- Box round the works of a folding bike lock. It takes the pull from the bolt's two plates and keeps tools out.
- Datum: the key's axis, along y; x to the right, z up.
- Works: y ±16.25, up to z = 15.4, standing on a floor at z = -13.5; they end at x = 30.5.
- End cap: flange at x = -24.85, plug inside it. Pins 5 mm across pass through both side walls at x = -18, z = -4 and 6.
- Tongue: 24 x 5.5 mm, enters from below at x = 22, y = 0.
- Bolt plates, 3.5 mm thick: one 27 mm wide from x = 15.5; one from x = 25, on two 5.5 mm feet at y = -8.65 and 4.35. Each presses down with 5 kN.
- Key: 6 x 3 mm, turns in the back wall. Shutters slide behind it at y = 19.1.
- Water must run out.
- 100,000 a year.

A closed box has no seam to prise, so this one is deep-drawn from DC01 in several draws. It is then pierced, case-hardened, zinc-plated and painted.

Works and shutters leave room for a 2.5 mm wall. The box is 38 x 34 mm outside and 57.75 mm long, open at the cap's end. Drawing asks for round corners: 5 mm inside, two thicknesses.

That radius lifts the floor from x = 25.5 on, just where the second plate stands. Two milled mortises, 2.5 mm high, carry the floor on flat under its feet, and let water out.

The tongue's slot is 6 x 24.5 mm, 0.25 mm clear on each side, so it also guides the tongue. The 8 mm keyhole clears the blade's 6.7 mm diagonal. The pin holes are 5.5 mm.

The first plate stands right at the slot's edge. The floor there bends under its 5 kN, and needs a pull test.

The part in CadQuery (millimetres):

```python
"""Armour. The slot in its floor guides the tongue. Two mortises carry the floor on flat through the drawn corner, for the keeper's feet, and drain it."""

import cadquery as cq

GAP, FIT = 0.1, 0.25  # FIT: the play beside a cast, drawn or moulded face
BARS = 6
BAR_T = 5.5
LAYER, STACK_X = 8.6, 0.5  # pitch of the bars, and middle of their stack
END_R = 14
EDGE_WALL = 2
BAR_X = [STACK_X + (k - (BARS - 1) / 2) * LAYER for k in range(BARS)]
EYE_R = END_R - EDGE_WALL
STEEL_GAP = LAYER - BAR_T
ARMOUR_T, ARMOUR_R, ARMOUR_Y, ARMOUR_END, ARMOUR_FOOT, ARMOUR_TOP = 2.5, 7.5, 19, 33, -16, 18
GATE_R, KEYHOLE_D = 0.5, 8  # corners of the slot for the tongue, and the keyhole
FLANGE_T = 2
PIN_HOLE = 5.5
PIN_AT = [(-18, -4), (-18, 6)]
FOOT_W = 5.5
FOOT_PITCH = 13
FOOT_R = 0.6
MORTISE_H = 2.5
FLOOR_Z = ARMOUR_FOOT + ARMOUR_T
GATE_W = BAR_T + 2 * FIT
GATE_L = 2 * (EYE_R + FIT)
LUG_X = BAR_X[0] - BAR_T / 2 - STEEL_GAP
KEEPER_X = BAR_X[-1] + GATE_W / 2
MOUTH_X = LUG_X + FLANGE_T + GAP
CUP_Y = 0.5
BOLT_T = 5
BOLT_PLAY = 0.15
BOLT_Y = CUP_Y - BOLT_PLAY - BOLT_T / 2
FEET_Y = [BOLT_Y - FOOT_PITCH / 2, BOLT_Y + FOOT_PITCH / 2]


def armour_form(inset, mouth=MOUTH_X):
    """The drawn box, filled; its mouth is toward -x."""
    return (
        cq.Workplane("XY", origin=(mouth, 0, ARMOUR_FOOT + inset))
        .box(
            ARMOUR_END - inset - mouth,
            2 * (ARMOUR_Y - inset),
            ARMOUR_TOP - ARMOUR_FOOT - 2 * inset,
            centered=(False, True, False),
        )
        .edges("not <X")
        .fillet(ARMOUR_R - inset)
    )


gate = (
    cq.Workplane("XY", origin=(BAR_X[-1], 0, 0))
    .rect(GATE_W, GATE_L)
    .extrude(ARMOUR_FOOT)
    .edges("|Z")
    .fillet(GATE_R)
)
mortises = (
    cq.Workplane("YZ", origin=(KEEPER_X, 0, 0))
    .pushPoints([(y, FLOOR_Z + MORTISE_H / 2) for y in FEET_Y])
    .slot2D(FOOT_W - FOOT_R + MORTISE_H, MORTISE_H)
    .extrude(ARMOUR_END)
)
keyhole = cq.Workplane("XZ").circle(KEYHOLE_D / 2).extrude(-ARMOUR_Y)
pin_holes = cq.Workplane("XZ").pushPoints(PIN_AT).circle(PIN_HOLE / 2).extrude(ARMOUR_Y, both=True)

armour = (
    armour_form(0)
    .cut(armour_form(ARMOUR_T))
    .cut(gate)
    .cut(mortises)
    .cut(keyhole)
    .cut(pin_holes)
)

result = armour
```
